The outer left wing of a model jet, housing one servo. Datum: root face, spar axis, chord plane.

- Root: 130 mm ahead to 106 mm behind the spar. Pins 1.75 x 8 mm, 100 mm ahead and 90 mm behind.
- Spar: 6 mm tube reaching 74 mm outboard.
- Tip joint: 127 mm outboard; leading edge 40 mm behind the spar, same pin 80 mm behind.
- Elevon: hinge axis 112 mm behind; nose radius 5 mm at the root, 4.1 mm halfway, 2.5 mm at the tip.
- Servo: 20 x 23 x 12 mm case from 5 mm outboard, its middle 36.5 mm behind; lugs 32 mm across, from 20 mm outboard. Output axis 42 mm behind, parallel to the spar; 13 mm arm pointing down, 32 mm outboard.
- Lead socket: 18 x 10.5 x 4 mm, 17 mm outboard, 14.5 mm behind. Its lead enters through the root.
- The servo must be replaceable from below.
- Lift: 10 N, 54 mm outboard, 20 mm behind the spar.

100 per year.

Lift of 10 N at 54 mm bends the root with 540 N·mm. The spar takes this over its 74 mm, so the wing needs a firm sleeve round the tube and a web along the spar line, while the skin can stay at 0.4 mm.

I choose PLA, printed standing on the root rib. Inside, 0.4 mm webs cross at 45° on a 32 mm grid. They keep the thin skin from buckling, and at that angle they grow without support. Lightening holes in the webs and the root rib save mass.

The grid leaves room for the servo, which lies in a cradle with a shelf beside it for the lead socket. Below them is an opening with a ledge and two screw bosses for a 0.8 mm cover. Its outboard end is a gable, which closes the opening during printing.

The rear wall is straight and the elevon's nose bulges a little, so the gap between them is about 0.8 mm at the ends and 0.4 mm halfway. The spar socket ends in a cone, again to print unsupported.

The model, in CadQuery:

```python
"""Left wing, built as a right wing and mirrored. X to the right wing tip, Y to the nose, Z up; the finished wing has its root face at x = -126, the spar axis at y = 170 and the chord plane at z = 0."""

import math
import cadquery as cq

EDGE = 0.4  # half the thickness of leading and trailing edges
RUN_OUT = 120  # length over which the wing thins toward its trailing edge
LINES = [  # y, half span, half thickness of the wing
    (-16, 280, 14),
    (10, 280, 14),
    (60, 277, 14),
    (100, 267, 14),
    (130, 253, 14),
    (160, 233, 14),
    (205, 200, 13.5),
    (250, 166, 13),
    (300, 129, 13.5),
    (335, 104, 14.5),
]
Y_TRAIL = 12
Y_MID = 300
X_WING, X_TIP = 126, 253
SKIN = 0.4
WEB = 0.4
WALL = 0.9
NOSE_WALL, ROOT_RIB = 1.5, 0.65  # solid strip behind a leading edge; the rib on which a wing is printed
FRAME = 0.8
LATTICE = 64
GLUE = 0.1
TALL = 120  # reach of a cut that goes right through
SPAR_LENGTH = 400
SPAR_SOCKET = 6.2
Y_SPAR = 170
PIN_SOCKET = 2.0
PIN_SHORT = 8
BOSS_D = 3.8
Y_SIDE_PINS = (80, 270)
Y_TIP_PIN = 90
Y_LEAD, LEAD_WAY = 155.5, (12, 5)  # straight way for a servo's extension lead and its socket
Y_HINGE, HINGE_GAP = 58, 0.5
SERVO = (20, 23, 12)
SERVO_OFFSET = 5.5
SERVO_LUGS = (15, 2, 32, 28)
X_SERVO, Y_SERVO, Z_SERVO = 131, 128, -0.5  # bottom of the case, on the output axis
COVER = (128.5, 163, 107, 163)
COVER_T = 0.8
COVER_SCREWS = [(137, 112), (159, 159)]
EXTENSION, X_EXTENSION = (4, 10.5, 18), 143  # the extension lead's socket, on a shelf beside the servo; its middle
PILOT = 1.7


def fair(rows, y):
    """The columns of a table at y, on curves that pass through its rows and never overshoot them."""
    k = min(max(sum(r[0] <= y for r in rows) - 1, 0), len(rows) - 2)
    step = rows[k + 1][0] - rows[k][0]
    t = (y - rows[k][0]) / step

    def slope(i, c):
        p, q = ((rows[j + 1][c] - rows[j][c]) / (rows[j + 1][0] - rows[j][0]) for j in (max(i - 1, 0), min(i, len(rows) - 2)))
        return 2 * p * q / (p + q) if p * q > 0 else 0

    return [(1 + 2 * t) * (1 - t) ** 2 * rows[k][c] + t * t * (3 - 2 * t) * rows[k + 1][c] + step * t * (1 - t) * ((1 - t) * slope(k, c) - t * slope(k + 1, c)) for c in range(1, len(rows[0]))]


def lines(y):
    return fair(LINES, y)


def height(x, y):
    """How far the skins stand from the chord plane: an elliptic wing section."""
    span, thick = lines(y)
    return EDGE + thick * math.tanh((y - Y_TRAIL) / RUN_OUT) * math.sqrt(max(1 - (x / span) ** 2, 0))


def inner_height(x, y, wall):
    return height(x, y) - wall * math.hypot(1, (height(x + 0.05, y) - height(x - 0.05, y)) / 0.1)


def section(y, wall=0.0):
    """The outline across the wing at y, or that of the room behind a wall."""
    span, count = lines(y)[0], 9
    x0, x1 = X_WING, span
    if wall:
        x0, x1 = x0 + wall, x1 - wall - (NOSE_WALL - SKIN)
        while inner_height(x1, y, wall) < 0.4:
            x1 -= 0.02
    first, last = math.asin(x0 / span), math.asin(x1 / span)
    across = [span * math.sin(first + (last - first) * k / count) for k in range(count + 1)]
    top, bottom = ([cq.Vector(x, y, side * inner_height(x, y, wall)) for x in across] for side in (1, -1))
    order = [float(k) for k in range(len(across))]
    return cq.Wire.assembleEdges([
        cq.Edge.makeSpline(top, parameters=order),
        cq.Edge.makeLine(top[-1], bottom[-1]),
        cq.Edge.makeSpline(bottom[::-1], parameters=order),
        cq.Edge.makeLine(bottom[0], top[0]),
    ])


def hull(y0, y1, wall=0.0):
    """The wing from y0 to y1 as one solid, or the room inside it."""
    count = max(round((y1 - y0) / 15), 1)
    return cq.Workplane(obj=cq.Solid.makeLoft([section(y0 + (y1 - y0) * k / count, wall) for k in range(count + 1)]))


def block(x0, x1, y0, y1, z0, z1):
    return cq.Workplane(origin=(x0, y0, z0)).box(x1 - x0, y1 - y0, z1 - z0, centered=False)


def rod(d, at, along, length):
    return cq.Workplane(cq.Plane(at, normal=along)).circle(d / 2).extrude(length)


def prism(corners, z0, z1):
    return cq.Workplane(origin=(0, 0, z0)).polyline(corners).close().extrude(z1 - z0)


def placed(place, part):
    return cq.Workplane(obj=part.val().moved(place))


def web(a, b, holes=()):
    """An upright web from a to b in plan. holes: (distance from a, length, height), pointed so that they print without support."""
    a, b = cq.Vector(*a), cq.Vector(*b)
    way, length = (b - a).normalized(), (b - a).Length
    part = cq.Workplane(cq.Plane(a, way, way.cross(cq.Vector(0, 0, 1)))).moveTo(length / 2, 0).rect(length, TALL)
    for at, long, high in holes:
        part = part.polyline([(at - long / 2, 0), (at - long / 2 + high * 0.6, -high / 2), (at + long / 2 - high * 0.6, -high / 2), (at + long / 2, 0), (at + long / 2 - high * 0.6, high / 2), (at - long / 2 + high * 0.6, high / 2)]).close()
    return part.extrude(WEB / 2, both=True)


def lattice(x0, x1, y0, y1, free=()):
    """Diagonal webs over that part of the right wing, each with a lightening hole; the squares in free have none."""
    half, webs = LATTICE / 2, cq.Workplane()
    for i in range(math.ceil((x1 - x0) / half)):
        for j in range(math.ceil((y1 - y0) / half)):
            x, y, rise = x0 + (i + 0.5) * half, y0 + (j + 0.5) * half, -1 if (i + j) % 2 else 1
            if (i, j) not in free and x - half / 2 < lines(y - rise * half / 2)[0] - 8:
                high, reach = round(height(x + 6, y + 6 * rise) * 1.1), half / 2 + 0.1
                hole = (reach * math.sqrt(2), 22, high) if high >= 4 else (9, 8, 3)
                webs = webs.union(web((x - reach, y - rise * reach), (x + reach, y + rise * reach), [hole]))
    return webs


def boss(at, along, depth):
    """Stock round a pin's socket, pointed at its inner end."""
    end = cq.Vector(*at) + cq.Vector(*along) * (depth + 0.6)
    point = cq.Solid.makeCone(BOSS_D / 2, 0.1, BOSS_D, end, cq.Vector(*along))
    return rod(BOSS_D, at, along, depth + 0.6).union(cq.Workplane(obj=point))


def socket(at, along, depth, d=PIN_SOCKET):
    return rod(d, at, along, depth + 0.2)


def lead_way(x0, x1):
    return cq.Workplane("YZ", origin=(x0, Y_LEAD, 0)).rect(*LEAD_WAY).extrude(x1 - x0).edges("|X").fillet(1)


RIGHT = (1, 0, 0)
LEFT = (-1, 0, 0)
UP = (0, 0, 1)


def cover_outline(grow):
    """The servo cover about its own middle; the gable lets its opening print without support."""
    x0, x1, y0, y1 = COVER
    half = (y1 - y0) / 2 + grow
    x0, x1 = x0 - grow - COVER_MIDDLE[0], x1 + grow * 0.4 - COVER_MIDDLE[0]
    return [(x0, -half), (x1, -half), (x1 + half, 0), (x1, half), (x0, half)]


COVER_MIDDLE = (152, (COVER[2] + COVER[3]) / 2)


def cover_place():
    """The plane of the lower skin at the servo."""
    x, y = COVER_MIDDLE
    pitch = math.degrees(math.atan2(height(x, y - 20) - height(x, y + 20), 40))
    roll = math.degrees(math.atan2(height(x + 20, y) - height(x - 20, y), 40))
    return cq.Location((x, y, 0.1 - height(x, y))) * cq.Location((0, 0, 0), (1, 0, 0), pitch) * cq.Location((0, 0, 0), (0, 1, 0), roll)


def cover_screws():
    return [(x - COVER_MIDDLE[0], y - COVER_MIDDLE[1]) for x, y in COVER_SCREWS]


def behind_wall(inset):
    """The wing's plan, ahead of the elevon and inboard of the tip."""
    y0, y1 = (Y_HINGE + height(x, Y_HINGE) + HINGE_GAP + 0.3 + inset for x in (X_WING, X_TIP))
    return prism([(X_WING - 1, y0), (X_TIP, y1), (X_TIP, Y_MID + 1), (X_WING - 1, Y_MID + 1)], -TALL, TALL)


def gabled_post(x0, x1, y0, y1):
    """Stock from skin to skin; it grows out of both skins, so that it prints without support."""
    return cq.Workplane("XZ", origin=(0, y0, 0)).polyline([(x0, 0), (x0 - 8, -7), (x1, -7), (x1, 7), (x0 - 8, 7)]).close().extrude(y0 - y1)


def spar_socket(wall=0.0):
    """The spar's blind socket, which ends in a cone, or the sleeve round it."""
    radius, end = SPAR_SOCKET / 2 + wall, SPAR_LENGTH / 2 + 0.5 + wall
    return (
        cq.Workplane(origin=(0, Y_SPAR, 0))
        .polyline([(X_WING - 1, 0), (end + 1.2 * radius, 0), (end, radius), (X_WING - 1, radius)])
        .close()
        .revolve(360, (0, 0, 0), (1, 0, 0))
    )


def make_right_wing():
    cover, pins = cover_place(), [((X_WING, y, 0), RIGHT) for y in Y_SIDE_PINS]
    y0, y1 = (Y_SERVO + SERVO_OFFSET + way * (SERVO[1] / 2 + GLUE) for way in (-1, 1))
    z0, z1 = Z_SERVO - SERVO[2] / 2, Z_SERVO + SERVO[2] / 2
    x_lugs = X_SERVO + SERVO_LUGS[0]
    diagonals = lattice(X_WING, X_TIP, Y_HINGE, Y_MID - LATTICE / 2, free=[(0, 1), (0, 2), (1, 2), (0, 3), (1, 3)])  # clear of the servo and its plug

    x_shelf, y_shelf = X_EXTENSION + EXTENSION[2] / 2, Y_LEAD + EXTENSION[1] / 2
    notch = (
        cq.Workplane("XZ", origin=(0, y1, 0))
        .polyline([(X_SERVO, z0 - 1), (X_SERVO + 13.5, z0 - 1), (X_SERVO + 4, Z_SERVO + 2.5), (X_SERVO, Z_SERVO + 2.5)])
        .close()
        .extrude(-2)
    )
    cradle = (
        block(X_WING, x_lugs, y0 - WALL, y1 + WALL, z0, TALL)
        .union(block(X_WING, x_shelf, y1, y_shelf + WEB, z1, TALL))  # shelf for the extension's socket
        .cut(block(X_WING - 1, x_shelf + 1, y1 + WALL, y_shelf, z1 + WEB, TALL))
        .cut(block(x_lugs, x_shelf + 1, y1, y1 + 5, z1, TALL))
        .cut(block(X_WING - 1, x_lugs + 1, y0, y1, z0 - 1, z1))
        .cut(block(X_WING - 1, x_lugs + 1, y0, y1, z1 + WEB, TALL))
        .cut(notch)  # notch for the lead, open toward the cover
    )
    screw_boss = cq.Workplane("XZ").polyline([(-9, 1), (2.6, 1), (2.6, 7), (-2.6, 7)]).close().extrude(2.3, both=True)

    inside = (
        hull(Y_HINGE - 1, Y_MID - 12, SKIN)
        .intersect(behind_wall(SKIN))
        .cut(block(X_WING - 1, X_WING + ROOT_RIB, 0, Y_MID, -TALL, TALL))
        .cut(diagonals)
    )
    for y in (Y_HINGE + 2 * LATTICE, Y_HINGE + 3 * LATTICE):
        inside = inside.cut(block(X_WING, X_WING + 2, y - 2, y + 2, -TALL, TALL))  # feet of the lattice
    inside = inside.cut(web((X_WING, Y_SPAR), (X_TIP, Y_SPAR))).cut(spar_socket(SKIN + 0.05))
    for pin in pins:
        inside = inside.cut(boss(*pin, PIN_SHORT / 2))
    inside = (
        inside.cut(gabled_post(X_TIP - 5, X_TIP + 1, Y_TIP_PIN - 2, Y_TIP_PIN + 2))  # stock for the pin
        .cut(gabled_post(X_TIP - FRAME, X_TIP + 1, Y_HINGE, Y_SPAR))  # tip rib
        .cut(cradle)
        .cut(placed(cover, prism([(x - 3 * (x < 0), y) for x, y in cover_outline(0.9)], -2, COVER_T + 0.8)))  # ledge, down to the root rib
    )
    for x, y in cover_screws():
        inside = inside.cut(placed(cover * cq.Location((x, y, 0)), screw_boss))

    (xa, ya), (xb, yb) = cover_screws()
    opening = (
        prism(cover_outline(-1.8), 0, COVER_T + 1)
        # lands for the screws
        .cut(prism([(xa - 12, ya + 2.5), (xa + 3, ya + 2.5), (xa + 10, ya - 4.5), (xa - 12, ya - 4.5)], -1, 5))
        .cut(prism([(xb - 15, yb + 4.5), (xb - 8, yb - 2.5), (xb + 10, yb - 2.5), (xb + 10, yb + 4.5)], -1, 5))
        .union(prism(cover_outline(0.2), -3, COVER_T))
    )
    for x, y in cover_screws():
        opening = opening.union(rod(PILOT, (x, y, 0), UP, 7.5))

    wing = (
        hull(Y_HINGE - 2, Y_MID)
        .intersect(behind_wall(0))
        .cut(inside)
        .cut(placed(cover, opening))
        .cut(spar_socket())
        .cut(lead_way(X_WING - 1, X_WING + 1))
    )
    for pin in (*pins, ((X_TIP, Y_TIP_PIN, 0), LEFT)):
        wing = wing.cut(socket(*pin, PIN_SHORT / 2))
    slots = cq.Workplane("YZ", origin=(X_WING, 0, 0)).pushPoints([(98, 0), (204, 0), (232, 0)]).slot2D(24, 9).extrude(1, both=True)
    return wing.cut(slots)  # lightening holes in the root rib


result = make_right_wing().mirror("YZ")
```
